In our robot joint an aluminium tube, 18 mm across, passes through a circuit board and carries a magnet ring just above it. A sensor on the board reads the ring, so the tube's free end must run true to the board. Design the piece that guides it there.

The board is 1.6 mm thick with a 20 mm hole. The magnet ring, 28 mm across, starts 1.1 mm above the board's top. Below, the end of a motor shaft spins 1.75 mm under the board's underside. The tube turns at up to 30 rpm, two turns in all, with hardly any side load. No grease may reach the board. The piece has to stay in place by itself. Yearly need: 9,000.

Acetal runs dry on aluminium, doesn't conduct, and at 30 rpm hardly wears. The bush is turned from tube.

It is pressed into the board: 20.16 mm in a 20 mm hole. The wall is only about 1 mm, so the press closes the bore too. It is therefore turned to 18.24 mm and ends near 18.08 mm, which leaves 0.04 mm all round the tube. A bore turned to the final size would seize.

A flange 0.8 mm thick stops the bush on the board's top and stays 0.3 mm under the magnet ring. The foot comes out 0.6 mm below the board, so the full thickness of the hole grips it, and stays 1.15 mm clear of the spinning shaft. Its chamfers lead it into the hole and the tube into the bore.

The model, in CadQuery:

```python
"""Large axle bush."""

import cadquery as cq

BUSH_PRESS = 0.08
BUSH_PLAY = 0.12
BUSH_T = 1
BUSH_FLANGE = 0.8
BOARD_T = 1.6


class Large:
    """Base, shoulder and elbow: gear size 25."""
    axle_r = 9


def axle_bush_outline(s):
    """Pressed into the drive board, whose top is at z = 0; it keeps the cable axle's free end true to the sensor."""
    bore, r, foot = s.axle_r + BUSH_PLAY, s.axle_r + BUSH_T + BUSH_PRESS, -BOARD_T - 0.6
    return [(bore, foot), (r, foot), (r, 0), (r + 1, 0), (r + 1, BUSH_FLANGE), (bore, BUSH_FLANGE)]


s = Large

result = (
    cq.Workplane("XZ")
    .polyline(axle_bush_outline(s))
    .close()
    .revolve(360, (0, 0), (0, 1))
    .faces("<Z")
    .edges()
    .chamfer(0.3)
)
```
